This spring raises the lid of a test socket once it is unlatched. Datum: hinge axis and the socket's middle; mm.
- It sits round a Ø1.6 hinge shaft, in a gap 7.5 long centred on the middle.
- The base offers a groove 1 wide, 3.1 left of the middle, 2.2 to 4.2 in front of the axis, its floor 1.35 below.
- The lid offers a groove 1 wide, 3.1 right of the middle, 7.3 to 10 in front of the axis when shut, its roof 1.35 above.
- The lid opens 103°. Shut, its weight pulls with about 4 N·mm.
- 5,000 closings, −60 to +150 °C.
- 5,000 springs a year.

A torsion coil fits round the shaft and needs no room of its own in front of the hinge. I coil it from 0.4 mm stainless spring wire with a mean radius of 1.15 mm. Its inner diameter of 1.9 mm shrinks by only about 4% as the lid winds it tighter, so it stays clear of the shaft.

About 14 turns at 0.43 mm pitch make it 6.0 mm long between the legs' centres, 6.4 mm over the wire. That fits the gap and brings the two legs out in line with their grooves. The legs are straight, 3.8 mm for the base and 9.3 mm for the lid, so each ends inside its groove.

The rate is 185,000 × 0.00126 / 102 = 2.3 N·mm per radian. Closing the lid through 103° adds 4.1 N·mm, barely the lid's weight. A spring that lay slack on the open lid would have only 0.1 N·mm to spare on the shut one, not enough to count on against friction. So I coil it with the free lid leg 60° past the open lid. That adds 2.4 N·mm, for 6.5 N·mm on the shut lid, 2.5 more than the weight. The leg has to be held upright while the lid goes on, with about 0.3 N at its end. On the shut lid the wire sees about 1,200 MPa, against a tensile strength near 2,000, and the coil still measures 1.8 mm inside. The lift is to be tested.

CAD program (CadQuery, mm):

```python
"""Lid spring, free, as it is coiled.

Z runs to the right along the hinge axis, X points down and Y to the rear.
The origin is level with the base leg, 3.1 left of the socket's middle.
"""

import math

import cadquery as cq

OPEN = 103  # degrees
PRELOAD = 60  # degrees from the open lid to the free lid leg
WIRE_D, COIL_R, COIL_PITCH, COILS = 0.4, 1.15, 0.43, 14
BASE_LEG = 3.8
LID_LEG = 9.3
WRAP = COILS * 360 + 180 - OPEN - PRELOAD
COIL_L = COIL_PITCH * WRAP / 360

coil = cq.Wire.makeHelix(COIL_PITCH, COIL_L, COIL_R).Edges()[0]
leg = cq.Edge.makeLine(cq.Vector(COIL_R, -BASE_LEG, 0), coil.startPoint())
wrap = math.radians(WRAP)
lid_leg = cq.Edge.makeLine(
    coil.endPoint(),
    coil.endPoint() + cq.Vector(-math.sin(wrap), math.cos(wrap), 0) * LID_LEG,
)
path = cq.Wire.assembleEdges([leg, coil, lid_leg])

result = (
    cq.Workplane("ZX", origin=(COIL_R, -BASE_LEG, 0))
    .circle(WIRE_D / 2)
    .sweep(path, isFrenet=True, transition="transformed")
)
```
